The bypass valve of a gearbox oil filter needs a part that holds its joint together and gives the poppet something to shut on. Take the collar's underside as zero. The collar reaches up to 21 mm and the strainer cup on it to 32 mm, both with a 52 mm central hole. From below, the valve cage bears on the collar at zero. Its M50 × 1.5 internal thread is 12 mm deep, and tightening it must clamp cup and collar.

The poppet's cone slopes at 45°. Its 36 mm tip stands at -9.5 mm when shut, held up by a 500 N spring. It must open at 3.5 to 4.5 bar and let 200 l/min of ISO VG 320 oil down through your part, at -20 to +90 °C. No oil may creep round it through the cup's hole. At 15 bar on its 46.7 mm body, the poppet pulls the cage down with 2.6 kN. We build 1,500 a year.

The spring fixes the bore. For 500 N to give way at 4 bar, the diameter is √(4 × 500 / (π × 0.4)) = 40 mm. The lower edge has a 45° land only 0.5 mm deep, so the cone seals somewhere between 40 and 41 mm, and the opening pressure stays between 3.8 and 4.0 bar.

The part is a flanged nipple, turned from free-cutting steel 11SMnPb30 and blackened. A 51.9 mm shank passes through cup and collar, and a 64 mm flange, 6 mm thick, bears on the cup. The cage screws onto the M50 × 1.5 nose as a nut, and threadlocker keeps it from turning. Two flats milled 60 mm apart on the flange hold it while the cage is tightened.

A groove within the cup's thickness holds an O-ring of 3 mm cord in a 2.4 mm gap, a 20% squeeze. The groove is also the thinnest section, 3.6 mm of wall. The 2.6 kN pull puts 2,600 / 493 = 5 MPa there.

The model, in FreeCAD:

```python
"""Valve seat. A flanged nipple: with the cage as its nut it clamps the mesh cup on the collar.

z = 0 is the nose's lower end, 12 mm below the collar's underside.
"""

import FreeCAD as App
import Part
from FreeCAD import Vector

COLLAR_H = 21
CUP_H = 11
JOINT_Z = 852  # the mesh cup lies on the collar here, measured from the filter's lower end
EDGE = 0.5
RECESS_H = 2.4
SEAT_BORE, SEAT_LAND, SEAT_HOLE, PLAY = 40, 0.5, 52, 0.1
SEAT_GROOVE_W = 4
SEAT_GROOVE_AT = 4.5
FLANGE_D, FLANGE_H, FLANGE_AF = 64, 6, 60
THREAD_D = 50
NOSE_H = 12
THREAD_EDGE = 1
RELIEF_W = 4
NECK_D = 47.6
COLLAR_Z = JOINT_Z - COLLAR_H
SEAT_Z, SHANK_H = COLLAR_Z - NOSE_H, NOSE_H + COLLAR_H + CUP_H


def turned(outside, inside):
    """A turned body from its outer and inner contour, each as (diameter, z) from the bottom up."""
    points = [Vector(d / 2, 0, z) for d, z in outside + inside[::-1]]
    profile = Part.Face(Part.makePolygon(points + points[:1]))
    return profile.revolve(Vector(0, 0, 0), Vector(0, 0, 1), 360)


def band(d, z0, z1, edge=EDGE):
    """A diameter with both edges chamfered; a bore takes a negative edge."""
    return [(d - 2 * edge, z0), (d, z0 + abs(edge)), (d, z1 - abs(edge)), (d - 2 * edge, z1)]


def groove(d, bottom_d, z, width):
    """A square groove in a diameter."""
    return [(d, z), (bottom_d, z), (bottom_d, z + width), (d, z + width)]


SEAT_GROOVE_D, SEAT_GROOVE_Z = SEAT_HOLE - 2 * RECESS_H, JOINT_Z - SEAT_Z + SEAT_GROOVE_AT - SEAT_GROOVE_W / 2
SEAT_OUT = (band(THREAD_D, 0, NOSE_H, THREAD_EDGE)[:2]
            + groove(THREAD_D, NECK_D, NOSE_H, RELIEF_W)[:3]
            + band(SEAT_HOLE - PLAY, NOSE_H + RELIEF_W, SHANK_H)[:2]
            + groove(SEAT_HOLE - PLAY, SEAT_GROOVE_D, SEAT_GROOVE_Z, SEAT_GROOVE_W)
            + [(SEAT_HOLE - PLAY, SHANK_H)] + band(FLANGE_D, SHANK_H, SHANK_H + FLANGE_H))
SEAT_IN = band(SEAT_BORE, 0, SHANK_H + FLANGE_H, -SEAT_LAND)

seat = turned(SEAT_OUT, SEAT_IN)
flats = Part.makeBox(2 * FLANGE_D, FLANGE_AF, SHANK_H + FLANGE_H, Vector(-FLANGE_D, -FLANGE_AF / 2, 0))
seat = seat.common(flats)

result = seat
Part.show(result)
```
